In a scissor lift, one cross pin joins the sliding upper ends of two arms and travels 60 mm with them. From the lift's middle plane outward, each side has a plastic slide block with a 5.92 mm bore from 10.6 to 26.3 mm, then the arm's plastic bush, with a 6 mm bore, up to 30.4 mm. The blocks must sit tight on the pin while the arms turn on it through 46 degrees. If a car settles on the lift, each arm pushes with 680 N at 28.4 mm, and the rails hold the blocks at about 14.3 mm. Nothing may wander sideways. The air is damp; 200 are needed a year.

Bending decides the material. The load acts 14.1 mm outside its support, so the pin sees 680 × 14.1 = 9,600 N mm, constant between the rails. On a 6 mm pin that is 450 MPa. Soft 303 stainless yields at roughly 240 MPa and would stay bent; a thicker pin would not fit the bushes. So the pin is 420 stainless, turned, hardened and then ground to 6 mm. The ground surface also suits the plastic bushes that turn on it.

It is 64.5 mm long and the same at both ends. Grooves of 5 mm diameter, 61 mm apart, take a clip outside each bush with 0.1 mm of play. They lie outboard of the load, where the pin no longer bends. Chamfers of 0.4 mm lead the ends into the tight blocks.

The model, in build123d:

```python
"""Slider pin."""

from build123d import *

LEAD_IN = 0.4
SCISSOR_T = 3
RAIL_T = 8
PIN_D = 6
PIN_GROOVE = (5, 0.75)
PIN_TIP = 1
BUSH_FLANGE = 1
SHIM = 2
PLAY = 0.1
UPPER_RAIL_X = 14
INNER_X = UPPER_RAIL_X + RAIL_T / 2 + SHIM + 2 * PLAY + BUSH_FLANGE  # inner face of the inner arms
OUTER_X = INNER_X + SCISSOR_T + SHIM + 2 * PLAY  # inner face of the outer arms
LOWER_RAIL_X = OUTER_X + SCISSOR_T + BUSH_FLANGE + SHIM + 2 * PLAY + RAIL_T / 2
INNER_END, OUTER_END = INNER_X + SCISSOR_T + PLAY, OUTER_X + SCISSOR_T + BUSH_FLANGE + PLAY
CROSSBAR_X, RAIL_END = INNER_X - BUSH_FLANGE - PLAY, LOWER_RAIL_X + RAIL_T / 2 + PLAY
GRIPS = dict(middle=OUTER_END - CROSSBAR_X, foot=RAIL_END - OUTER_X + PLAY, top=2 * INNER_END, slider=2 * OUTER_END)


def section(*points):
    """Half of a round piece's section, from radius and height."""
    with BuildSketch(Plane.XZ) as half:
        Polygon(*points, align=None)
    return half.sketch


grip = GRIPS["slider"]

(groove_d, groove), r, neck = PIN_GROOVE, PIN_D / 2, grip / 2
end = neck + groove + PIN_TIP
half = [(r, neck), (groove_d / 2, neck), (groove_d / 2, neck + groove), (r, neck + groove), (r, end - LEAD_IN), (r - LEAD_IN, end), (0, end)]
with BuildPart() as pin:
    revolve(section(*half, *[(x, -z) for x, z in reversed(half)]), Axis.Z)

result = pin.part
```
